This cover closes the electronics room behind a fan motor and can carry the whole fan. Heights run rearward from the base casting's rim; angles are seen from behind.

- **Base:** M4 threads at 64.5 mm radius, at -45, 75 and 195°, inside collars 3.5 mm high and 8.9, 9.9 and 8.9 mm across. A 2 mm rubber gasket, 69 to 72.7 mm radius, with eyes round the collars 10 mm inside and 16 mm outside, needs 25% squeeze.
- **Host:** four M6 screws on an 80 mm circle at the rear, through a bracket that clears the vent. The fan weighs 4.4 kg, acting up to 100 mm in front of that face; suction adds 30 N.
- **Choke:** 0.34 kg, core 45 × 54 × 18 mm, coil 35 mm deep, two M3 screws 36 × 45 mm apart diagonally. It gets warm and must stay behind the rim.
- **Openings:** M16 gland at 97°, M12 at 53°, a 6 mm snap-in vent with a 13 mm head.
- **Side:** two 25 mm high stickers.

Stay within 76 mm radius and 43 mm height. IP54, -25 to 60 °C, 20,000 a year.

The cover must seal, carry 4.4 kg and shed the choke's heat. Die-cast A380 does all three in one piece, with walls mostly 2.5 to 3 mm thick and at least 1° of draft; sealing face and threads are machined.

Recesses 2 mm deep sit on the 3.5 mm collars. This holds the gap at 1.5 mm, so the gasket is squeezed by 25% however hard the screws are tightened. One recess is 10 mm across and the others 9 mm, so the cover fits one way only.

The rear steps up by 6 mm to a raised face 41.5 mm above the rim. The choke's coil reaches 36 mm, and the ceiling under the lower shoulder is at 33 mm. A lobe extends this face under the vent's head and over one choke thread, whose drill would otherwise break through.

With the shaft level and two M6 screws uppermost, each of these takes 43 × 100/(2 × 56.6) + 30/4 = 45.5 N. Their threads are 9 mm deep in 13.5 mm bosses and stay blind, so no water enters. Flat pads seat both glands.

The part in CadQuery (millimetres):

```python
"""Housing. z runs rearward from the fan's inlet edge: the base casting's rim is at z = 128 (SEAM_Z)."""

import math
import cadquery as cq

BODY_R = 73
SEAM_Z = 128
GATE_FLAT = 0.6  # where a casting's gate is trimmed off
COLUMN_R = 64.5
COLUMN_ANGLES = (-45, 75, 195)
STOCK = 0.4
COLUMN_D = 14
COLLAR_DS = (9, 10, 9)
COLLAR_IN = 2
DRAFT, BAND_H, SHELL_R, SHOULDER_Z, GASKET_GAP = 1, 4.2, 72.2, 163.5, 1.5
WALL = 2.5
CROWN_R, CROWN_Z, LOBE_R, LOBE_W, LOBE_ARC = 48, 169.5, 45, 24, (-114, 38)
POCKET_W, POCKET_Z, VENT_AT, VENT_D = 10, 159.5, (8, -45), 6
MOUNT_R, MOUNT_DEPTH, MOUNT_BOSS_H = 40, 9, 13.2  # four M6 on an 80 circle
PAD_R = 74.5
PAD_W = 24
GLAND_Z = 146
POWER_GLAND, CONTROL_GLAND = (97, 16, 8, 5.4), (53, 12, 5, 2.7)  # angle, EN 60423 thread, hose, seal
CHOKE_AT = (0, -29)
CHOKE_Z = 155.5
CHOKE_HOLES = (36, 45)


def tan(angle):
    return math.tan(math.radians(angle))


def polar(r, angle):
    return r * math.cos(math.radians(angle)), r * math.sin(math.radians(angle))


def circle_of(r, count, start=0):
    return [polar(r, start + k * 360 / count) for k in range(count)]


HOUSING_Z = SEAM_Z + GASKET_GAP
MOUNT_HOLES = circle_of(MOUNT_R, 4, 45)
COLUMNS = [polar(COLUMN_R, a) for a in COLUMN_ANGLES]
CHOKE_SCREWS = [(CHOKE_AT[0] + side * CHOKE_HOLES[0] / 2, CHOKE_AT[1] + side * CHOKE_HOLES[1] / 2) for side in (-1, 1)]
PITCH = {3: 0.5, 4: 0.7, 6: 1, 12: 1.5, 16: 1.5}
HOUSING_THREADS = (MOUNT_HOLES, CROWN_Z, 6, MOUNT_DEPTH)
CHOKE_THREADS = ([(x, -y) for x, y in CHOKE_SCREWS], -CHOKE_Z, 3, 7.3)  # with the housing turned over about x


def turned(points):
    """Revolves corners (r, z) about the fan's axis."""
    return cq.Workplane("XZ").polyline(points).close().revolve(360, (0, 0, 0), (0, 1, 0))


def posts(places, d, z, height, taper=0):
    """Round posts or holes from z, upward or (negative height) downward."""
    return cq.Workplane("XY", origin=(0, 0, z)).pushPoints(places).circle(d / 2).extrude(height, taper=taper)


def column_slots(d, z, height, taper):
    """Slots from the screw columns out through the wall."""
    return (
        cq.Workplane("XY", origin=(0, 0, z))
        .polarArray(COLUMN_R + 5, COLUMN_ANGLES[0], 360, len(COLUMN_ANGLES))
        .slot2D(10 + d, d)
        .extrude(height, taper=taper)
    )


def drill_depth(size, depth):
    """From the top face to the drill's tip, under a blind thread."""
    return depth + 2 * PITCH[size] + (size - PITCH[size]) / 2 * tan(20)


def tapped(places, z, size, depth):
    core, tip = (size - PITCH[size]) / 2, z - drill_depth(size, depth)
    hole = turned([(0, z), (size / 2, z), (size / 2, z - depth), (core, z - depth), (core, tip + core * tan(20)), (0, tip)]).val()
    return cq.Workplane("XY").pushPoints(places).eachpoint(lambda at: hole.moved(at))


def gate_flat(r, z):
    """What the flat on the side of the casting's rim, at -90 degrees, takes off."""
    y = GATE_FLAT - r
    return (
        cq.Workplane("YZ")
        .polyline([(y, z), (y + (CROWN_Z - z) * tan(DRAFT), CROWN_Z), (y - 10, CROWN_Z), (y - 10, z)])
        .close()
        .extrude(r, both=True)
    )


def gland_place(angle):
    """The middle of a gland's pad, z pointing out of the housing."""
    r = PAD_R - (GLAND_Z - HOUSING_Z + STOCK) * tan(DRAFT)
    return cq.Plane(origin=(*polar(r, angle), GLAND_Z), xDir=(*polar(1, angle + 90), 0), normal=(*polar(1, angle), tan(DRAFT)))


def crown(t):
    """The raised mounting face with the vent's lobe, t under its skin."""
    r, end_r, neck_r = CROWN_R - t, LOBE_W / 2 - t, 3 + t
    start, end = LOBE_ARC[0], LOBE_ARC[0] + LOBE_ARC[1]
    # angle from a lobe end's centre to the centre of the neck's rounding
    neck = math.degrees(math.acos((LOBE_R**2 + (r + neck_r) ** 2 - (end_r + neck_r) ** 2) / (2 * LOBE_R * (r + neck_r))))

    def neck_point(lobe_angle, neck_angle):
        (x0, y0), (x1, y1) = polar(LOBE_R, lobe_angle), polar(r + neck_r, neck_angle)
        part = end_r / (end_r + neck_r)
        return x0 + (x1 - x0) * part, y0 + (y1 - y0) * part

    return (
        cq.Workplane("XY", origin=(0, 0, SHOULDER_Z - t))
        .moveTo(*polar(r, end + neck))
        .threePointArc(polar(r, (start + end) / 2 + 180), polar(r, start - neck))
        .tangentArcPoint(neck_point(start, start - neck), relative=False)
        .tangentArcPoint(polar(LOBE_R + end_r, start), relative=False)
        .tangentArcPoint(polar(LOBE_R + end_r, end), relative=False)
        .tangentArcPoint(neck_point(end, end + neck), relative=False)
        .tangentArcPoint(polar(r, end + neck), relative=False)
        .close()
        .extrude(CROWN_Z - SHOULDER_Z, taper=12)
        .faces(">Z")
        .edges()
        .fillet(4 - t)
    )


def housing_casting():
    ceiling, wall_r = SHOULDER_Z - WALL, lambda z: SHELL_R - (z - HOUSING_Z) * tan(DRAFT)
    band, rim = HOUSING_Z + BAND_H, HOUSING_Z - STOCK

    pad = (
        cq.Workplane("XY", origin=(PAD_R - 5, 0, rim))
        .placeSketch(cq.Sketch().rect(10, PAD_W).vertices().fillet(2))
        .extrude(POCKET_Z - rim, taper=DRAFT)
    )

    def in_room_corner(edge):
        """Where a screw column meets the room's wall."""
        c = edge.Center()
        return c.z > HOUSING_Z + 1 and abs(c.y) > 1 and math.hypot(c.x, c.y) > SHELL_R - WALL - 2

    def at_pad_root(edge):
        """Where a gland's pad meets the outer wall."""
        c = edge.Center()
        return c.z > band + 1 and c.y > 1 and SHELL_R - 2 < math.hypot(c.x, c.y) < SHELL_R

    room = (
        turned([(0, rim), (SHELL_R - WALL, rim), (SHELL_R - WALL - 1, ceiling), (0, ceiling)])
        .faces(">Z")
        .edges()
        .fillet(1.5)
        .union(crown(WALL))
        .cut(column_slots(COLUMN_D, rim, ceiling - rim, -1.7))  # screw columns
    )
    room = (
        room.edges()
        .filter(in_room_corner)
        .fillet(0.8)
        .cut(posts(MOUNT_HOLES, 13.5, CROWN_Z, -MOUNT_BOSS_H, 3))
        .cut(posts(CHOKE_SCREWS, 8, CHOKE_Z, CROWN_Z - CHOKE_Z, -3))
    )

    casting = (
        turned([(0, rim), (BODY_R, rim), (BODY_R - 0.2, band - 1), (wall_r(band), band), (wall_r(SHOULDER_Z), SHOULDER_Z), (0, SHOULDER_Z)])
        .faces(">Z")
        .edges()
        .fillet(3)
        .union(crown(0))
    )
    crown_root = cq.selectors.BoxSelector((-60, -60, SHOULDER_Z - 0.1), (60, 60, SHOULDER_Z + 0.1), boundingbox=True)
    casting = casting.edges(crown_root).fillet(1)
    for gland in (POWER_GLAND, CONTROL_GLAND):
        casting = casting.union(pad.rotate((0, 0, 0), (0, 0, 1), gland[0]))
    return (
        casting.edges()
        .filter(at_pad_root)
        .fillet(0.8)
        .cut(room)
        .cut(column_slots(POCKET_W, POCKET_Z, SHOULDER_Z - POCKET_Z, -5))  # pockets for the screw heads
        .cut(posts(COLUMNS, 6.6, rim, 26.4, 1.9))
        .cut(posts(MOUNT_HOLES, 4.6, CROWN_Z, -MOUNT_DEPTH - 1, 3))
        .cut(gate_flat(BODY_R, rim))
    )


housing = housing_casting().cut(posts([(0, 0)], 4 * BODY_R, HOUSING_Z, -2 * STOCK))
for at, d in zip(COLUMNS, COLLAR_DS):
    housing = housing.cut(posts([at], d, HOUSING_Z, COLLAR_IN))
housing = (
    housing.cut(tapped(*CHOKE_THREADS).rotate((0, 0, 0), (1, 0, 0), 180))
    .cut(posts(COLUMNS, 4.5, POCKET_Z, -10))
    .cut(posts([VENT_AT], VENT_D, CROWN_Z, -5))
    .cut(tapped(*HOUSING_THREADS))
)
for angle, thread, *_ in (POWER_GLAND, CONTROL_GLAND):
    housing = housing.cut(cq.Workplane(gland_place(angle)).circle(thread / 2).extrude(-10))

result = housing
```
